The robot's face: a glossy black front with a smile and two lit eyes, set into a white head.

Origin: midway between the eyes, on the floor of the head's recess; z points forward. At its floor the recess is 80.6 mm wide and runs from y = -44.9 to 33.3, with 15.5 mm corners; its sides open by 1 degree toward the front. A notch 6 mm wide and 0.4 deep in the middle of its lower side leaves room for the mark of this piece's gate. Its floor is 1.5 mm thick with 2.6 mm holes at (±11, -39.7) and (±11, 28.2), widened to 4 mm behind, and is open in the middle. The front should follow the head's dome, 210 mm in radius, highest at y = -5.75, z = 10.5.

Milky eyes, ovals 24 wide and 27 high, come through from behind at x = ±22; their flanges start at z = 4.3. A lamp board and its light shield hang on this piece by two 2 mm screws at (0, ±12.5), and the front of the shield's plate lies at z = -3.3.

Light handling loads only. 100,000 a year.

Polystyrene comes out of a polished mould hard and glossy, so the black face needs no paint. The recess protects its edges from knocks, which suits a material more brittle than the head's.

The panel is a domed skin of 1.5 mm with a skirt that stands on the recess floor, 0.15 mm clear all round at its foot. The draft of both pieces opens this gap to 0.3 to 0.4 mm at the front. Four 2.4 mm studs go through the floor and are heat-staked into the countersinks behind, so no fixing shows from the front. They run straight up to the skin. Solid 3.6 mm posts at their roots would be over twice as thick as the skin and leave four sink marks in the gloss, and even a solid 2.4 mm stud is thicker than the skin. So a pin, 1.2 mm across at its tip, cores each stud from behind right up to the skin, and leaves walls of 0.5 to 0.7 mm, less than half the skin. The tails stand out 0.84 mm before staking, where solid ones would need 0.57, and a pin on the staking punch keeps the bores open.

The eye openings are about 0.1 mm larger all round than the 24 x 27 mm ovals. They narrow by 1 degree toward the front, as draft for the mould. The smile is a groove 1.4 mm wide and 0.4 deep, which leaves 1.1 mm of skin.

Two 4 mm posts run back to z = -3.3 with 1.6 mm pilots. They carry shield and board together, so the lamps are located from the face itself. Where they meet the skin their walls are as thick as it is, 1.5 mm. On a plain skin, with pilots that end level with its back, the plastic would be 1.9 mm thick at the joint and could mark the gloss too. So the skin is thinned by 0.4 mm in a ring 1 mm wide round each root, and both pilots end 1.1 mm behind the front, which leaves 1.6 mm at the thickest.

The part in FreeCAD (millimetres):

```python
"""Face panel, drawn in the head's place on the robot: x to the robot's left, y up from the ground, z forward from the neck's axis.

The brief's origin lies at (0, 208.5, 32.5) here.
"""

import FreeCAD as App
import Part
from FreeCAD import Vector
from math import atan2, cos, pi, radians, sin, sqrt, tan

WALL = 1.5
RIB = 1.2
DRAFT = 1.0
CORE_DRAFT = 0.6  # bosses and bores
CORNER = WALL / 2
SMALL_SCREW = (2, 6)
PEG_D, PEG_CORE = 2.4, 1.2  # a stud, and the tip of the pin that cores it
STAKE_D, STAKE_H = 4, 0.7  # the flush head of a heat-staked stud
SINK_RELIEF = 0.4  # the skin is thinned by this much at the screw posts' roots
HEAD_W, HEAD_BOTTOM, HEAD_TOP, HEAD_CORNER, HEAD_CROWN = 42.5, 161.5, 244, 17, 2.5
HEAD_H = (HEAD_BOTTOM + HEAD_TOP) / 2
HEAD_FRONT = [(0, HEAD_W, HEAD_BOTTOM, HEAD_TOP), (45, 41.8, 162.1, 243.3)]
FACE_Z, FACE_R, FRAME_Z = 43, 210, 31
EYE_X, EYE_H, EYE = 22, 208.5, (24, 27)
SMILE_H, SMILE_R = 187, 9.5
FACE_STUDS = [(sx * 11, y) for sx in (-1, 1) for y in (168.8, 236.7)]
LENS_Z, EYE_BOARD_Z, EYE_POST = 36.8, 28, 12.5


def slope(angle):
    return tan(radians(angle))


def Post(x, y, d, root, tip):
    """A round boss, peg or hole from root to tip, d across at its tip."""
    way, length = (1 if tip > root else -1), abs(tip - root)
    return Part.makeCone(d / 2 + length * slope(CORE_DRAFT), d / 2, length, Vector(x, y, root), Vector(0, 0, way))


def Bore(x, y, d, mouth, end, lead=0.3):
    """A hole of diameter d with a lead-in at its mouth, drafted from there to its end."""
    way, depth = (1 if end > mouth else -1), abs(end - mouth)
    axis = Vector(0, 0, way)
    entry = Part.makeCone(d / 2 + lead, d / 2, lead, Vector(x, y, mouth), axis)
    hole = Part.makeCone(d / 2, d / 2 - depth * slope(CORE_DRAFT), depth - lead, Vector(x, y, mouth + way * lead), axis)
    return entry.fuse(hole)


def pilot(screw):
    return round(0.8 * screw[0], 1)


def boss(screw):
    return 2 * screw[0]


def ball(r, centre):
    """A sphere with its seam and poles out of the way of a crown that looks along Z."""
    sphere = Part.makeSphere(r)
    sphere.Placement = App.Placement(centre, App.Rotation(Vector(1, 0, 0), -90))
    return sphere


def stud(body, x, y, root, end, face, staked):
    """Body with a stud that runs down from root through a wall to its far face, cored from there up to end. Staked, its tail fills the countersink round the open bore."""
    r, head, bore = PEG_D / 2, STAKE_D / 2, PEG_CORE / 2 + (end - face) * slope(CORE_DRAFT)
    tail = STAKE_H * (r * head + head * head - 2 * r * r) / (3 * (r * r - bore * bore))
    wide = r + (root - face) * slope(CORE_DRAFT)
    if staked:
        stake = Part.makeCone(head, r, STAKE_H, Vector(x, y, face))
        shank = Part.makeCone(r, wide, root - face - STAKE_H, Vector(x, y, face + STAKE_H))
        peg = stake.fuse(shank)
    else:
        peg = Part.makeCone(r, wide, root - face + tail, Vector(x, y, face - tail))
    return body.fuse(peg).cut(Post(x, y, PEG_CORE, face - 1, end))


def head_section(z, half, bottom, top, inset):
    """Flat crown and chin, and cheeks that swell by HEAD_CROWN."""
    swell = ((top - bottom) ** 2 / 4 + HEAD_CROWN ** 2) / (2 * HEAD_CROWN)
    middle = (top + bottom) / 2
    # the corners' centres, from the centre of the cheek's arc
    rise = top - HEAD_CORNER - middle
    run = sqrt((swell - HEAD_CORNER) ** 2 - rise ** 2)
    low, high = atan2(rise, run), pi / 2
    mean = (low + high) / 2
    r = HEAD_CORNER - inset

    def at(sx, sy, angle):
        return Vector(sx * (half - swell + run + r * cos(angle)), middle + sy * (rise + r * sin(angle)), z)

    curves = [
        Part.Arc(at(1, -1, high), at(1, -1, mean), at(1, -1, low)),
        Part.Arc(at(1, -1, low), Vector(half - inset, middle, z), at(1, 1, low)),
        Part.Arc(at(1, 1, low), at(1, 1, mean), at(1, 1, high)),
        Part.LineSegment(at(1, 1, high), at(-1, 1, high)),
        Part.Arc(at(-1, 1, high), at(-1, 1, mean), at(-1, 1, low)),
        Part.Arc(at(-1, 1, low), Vector(inset - half, middle, z), at(-1, -1, low)),
        Part.Arc(at(-1, -1, low), at(-1, -1, mean), at(-1, -1, high)),
        Part.LineSegment(at(-1, -1, high), at(1, -1, high)),
    ]
    return Part.Wire([c.toShape() for c in curves])


def face_ball(inset=0.0):
    return ball(FACE_R - inset, Vector(0, HEAD_H, FACE_Z - FACE_R))


def face_prism(inset, lean):
    """The outline of the face from the frame on, inset from the head's; lean draws it in toward the front."""
    row = HEAD_FRONT[1][1:]
    return Part.makeLoft([head_section(FRAME_Z + WALL, *row, inset), head_section(FACE_Z + 1, *row, inset + lean)], True, True)


def eyes(grow, root, tip):
    """Two oval prisms, grown from the eyes' outline, that narrow toward tip."""
    lean = abs(tip - root) * slope(DRAFT)

    def oval(x, z, g):
        ellipse = Part.Ellipse(Vector(x, EYE_H + EYE[1] / 2 + g, z), Vector(x - EYE[0] / 2 - g, EYE_H, z), Vector(x, EYE_H, z))
        return Part.Wire([ellipse.toShape()])

    return [Part.makeLoft([oval(x, root, grow), oval(x, tip, grow - lean)], True, True) for x in (-EYE_X, EYE_X)]


EYE_POSTS = [(0, EYE_H - EYE_POST), (0, EYE_H + EYE_POST)]


def face_body(inset=0.0):
    return face_prism(WALL + 0.15 + inset, 0.2).common(face_ball(inset))


def smile_slot(width):
    """The smile's outline, a slot along an arc."""
    start, end, w = radians(205), radians(205 + 130), width / 2

    def at(r, angle):
        return Vector(r * cos(angle), SMILE_H + r * sin(angle), FRAME_Z)

    def along(angle):
        return Vector(-sin(angle), cos(angle), 0) * w

    outer, inner, mean = SMILE_R + w, SMILE_R - w, (start + end) / 2
    arcs = [
        Part.Arc(at(outer, start), at(outer, mean), at(outer, end)),
        Part.Arc(at(outer, end), at(SMILE_R, end) + along(end), at(inner, end)),
        Part.Arc(at(inner, end), at(inner, mean), at(inner, start)),
        Part.Arc(at(inner, start), at(SMILE_R, start) - along(start), at(outer, start)),
    ]
    return Part.Face(Part.Wire([a.toShape() for a in arcs]))


staked = True  # as fitted; False gives the straight studs that come out of the mould

hollow = face_body(WALL)
crown_face = [f for f in hollow.Faces if isinstance(f.Surface, Part.Sphere)][0]
hollow = hollow.makeFillet(CORNER, crown_face.Edges)
for x, y in EYE_POSTS:  # rings of thinner skin round the posts' roots, against sink marks
    hollow = hollow.fuse(Post(x, y, boss(SMALL_SCREW) + 2.3, FACE_Z - 4, FACE_Z))
hollow = hollow.removeSplitter().common(face_ball(WALL - SINK_RELIEF))
for x, y in EYE_POSTS:
    hollow = hollow.cut(Post(x, y, boss(SMALL_SCREW) + 0.1, FACE_Z, FRAME_Z + WALL))

smile = smile_slot(1.4).extrude(Vector(0, 0, 15)).cut(face_ball(0.4))

face = face_body().cut(hollow).cut(smile)
for eye in eyes(0.2, LENS_Z, FACE_Z + 1):
    face = face.cut(eye)
for x, y in FACE_STUDS:
    face = stud(face, x, y, FACE_Z - 4, FACE_Z - 4.6, FRAME_Z, staked)  # rooted in the skin, and cored up to its back
for x, y in EYE_POSTS:
    crown = FACE_Z - (y - HEAD_H) ** 2 / (2 * FACE_R)
    face = face.fuse(Post(x, y, boss(SMALL_SCREW), FRAME_Z + WALL, EYE_BOARD_Z + RIB))
    face = face.cut(Bore(x, y, pilot(SMALL_SCREW), EYE_BOARD_Z + RIB, crown - WALL + SINK_RELIEF))

result = face.removeSplitter()
Part.show(result)
```
